- Face of a table's single drawer; it also stops the drawer when shut.
- Datum: on its rear face, in the middle, 3 below the case opening; z up.
- Case: opening 645 wide, z = 3 to 123, framed by 15 mm board edges that the front shuts against. Stay within their outline.
- Drawer sides: 15 thick, centred at x = ±302, z = 8 to 98. Each has a cam for a standard bolt at z = 61 and an 8 mm dowel standing 10 out at z = 40.
- Drawer bottom: 3 thick, 603.5 wide, centred near z = 26, reaches 7.25 past the sides' ends.
- Handle: bought, 128 between centres, fixed from behind by 3.5 × 25 screws that need about 10 in its posts.
- Load: 250 N straight out on the handle; 5 kg in the drawer.
- White, wiped clean; only the handle may show.
- 10,000 a year.

The 250 N pull decides where the handle goes. Its two 4 mm holes are at z = 61, level with the cams, so each cam bolt takes 125 N and nothing pries the front off. A 15 mm board leaves 10 of the 25 mm screws for the handle's posts.

The front is MDF, 661 × 131. It laps the opening by 8 at the sides and top and 3 below, and stays 7 inside the case's outline at the sides and top.

The bottom's groove is 3.5 wide and 8 deep, about half the board. It is stopped at 608.5 long, because the front is wider than the box and an open groove would show at its ends. The cutter leaves the ends round, and the straight part still takes the 603.5 bottom.

Pilots of 5 × 12 and dowel holes of 8 × 12 are blind from behind. Paint covers the rest. Sharp outer edges would be hard on hands and hold paint badly, so they are broken by 0.4 round both faces before painting. The lap of 3 below keeps a flat of 2.6.

The part in CadQuery (millimetres):

```python
"""Drawer front."""

import cadquery as cq

HANDS = (-1, 1)
WIDTH = 675
HEIGHT = 760
BOARD = 15
EDGE_BREAK = 0.4  # round both faces, for hands and paint
CASE_H = 150
INNER_W = WIDTH - 2 * BOARD
CASE_Z = HEIGHT - CASE_H
FLOOR_Z = CASE_Z + BOARD
RUNNER_GAP = 13  # between the bare boards; a runner takes 12.5 to 13 between the painted ones
RUNNER_Z = FLOOR_Z + 2
RUNNER_UNDER = 3
FRONT_REVEAL, FRONT_H = 7, 131
FRONT_W = WIDTH - 2 * FRONT_REVEAL
FRONT_Z = HEIGHT - FRONT_REVEAL - FRONT_H
DRAWER_Z = RUNNER_Z + RUNNER_UNDER
DRAWER_IN = INNER_W - 2 * RUNNER_GAP - 2 * BOARD
DRAWER_SIDE_X = (DRAWER_IN + BOARD) / 2
DRAWER_DOWEL_UP = 32
GROOVE_W, GROOVE_DEEP, GROOVE_UP = 3.5, 8, 18  # up to its middle
FRONT_GROOVE_L = DRAWER_IN + 2 * GROOVE_DEEP + GROOVE_W
FRONT_GROOVE_UP = DRAWER_Z + GROOVE_UP - FRONT_Z
HANDLE_CENTRES = 128
HANDLE_DOWN = 70  # from the front's upper edge
HANDLE_Z = FRONT_Z + FRONT_H - HANDLE_DOWN
DRAWER_CAM_UP = HANDLE_Z - DRAWER_Z  # the front's cams lie level with the pull
DOWEL_D = 8
DOWEL_IN_FACE = 10
DOWEL_SPARE = 2
DOWEL_FACE_HOLE = (DOWEL_D, DOWEL_IN_FACE + DOWEL_SPARE)  # a hole is (diameter, depth)
PIN_THREAD_L = 11
PIN_FACE_HOLE = (5, PIN_THREAD_L + 1)
HANDLE_HOLE = 4


def bore(body, points, d, depth=None):
    """Holes at points of the body's workplane; through, without a depth."""
    holes = body.pushPoints(points).circle(d / 2)
    return holes.cutThruAll() if depth is None else holes.cutBlind(depth)


box_up = DRAWER_Z - FRONT_Z
front = (
    cq.Workplane("XZ")
    .box(FRONT_W, FRONT_H, BOARD, centered=(True, False, False))
    .faces("|Y").edges().chamfer(EDGE_BREAK)
    .pushPoints([(0, FRONT_GROOVE_UP)])  # stopped groove for the bottom
    .slot2D(FRONT_GROOVE_L, GROOVE_W)
    .cutBlind(GROOVE_DEEP)
)
front = bore(front, [(s * DRAWER_SIDE_X, box_up + DRAWER_CAM_UP) for s in HANDS], *PIN_FACE_HOLE)
front = bore(front, [(s * DRAWER_SIDE_X, box_up + DRAWER_DOWEL_UP) for s in HANDS], *DOWEL_FACE_HOLE)
front = bore(front, [(s * HANDLE_CENTRES / 2, HANDLE_Z - FRONT_Z) for s in HANDS], HANDLE_HOLE)

result = front
```
